Splashes and dust must be kept out of a clamped connection in a robot's forearm, and a technician must be able to uncover its screws by hand. The clamp is 101.6 mm across and 11 mm wide. On each side of it is a turned seat of the same diameter, 2 mm wide, and the two shoulders beyond the seats are 16 mm apart and 104 mm across. Nothing turns here. The air carries oil mist and coolant, at 0 to 50 °C. One is fitted to each arm, 4,000 a year, plus spares.

A closed elastic band seals both seats by its own stretch and needs no fastener. NBR stands up to oil and coolant. The section is a plain rectangle, so rings are cut from extruded tube and need no mould.

As cut, the ring is 100.1 mm inside. On the 101.6 mm seats it's stretched by 1.5%, which holds it in place. To fit or remove it, it has to pass the 104 mm shoulder, a stretch of 4% that a thumb can manage.

At 15.6 mm wide it leaves 0.2 mm to each shoulder and covers 1.8 mm of each seat. The wall is 1.7 mm, so the fitted ring stands about 0.5 mm proud of the shoulders.

The part in OpenSCAD (millimetres):

```openscad
// Forearm flat ring.

$fn = 240;

BAND_T = 1.2;  // flat ring
BAND_W = 15.6;
BAND_STRETCH = 0.75;  // on the radius
FORE_R = 52;

eps = 0.01;

module sleeve(r0, r1, length) {
    difference() {
        cylinder(r = r1, h = length);
        translate([0, 0, -eps])
            cylinder(r = r0, h = length + 2 * eps);
    }
}

sleeve(FORE_R - BAND_T - BAND_STRETCH, FORE_R - 0.25, BAND_W);
```
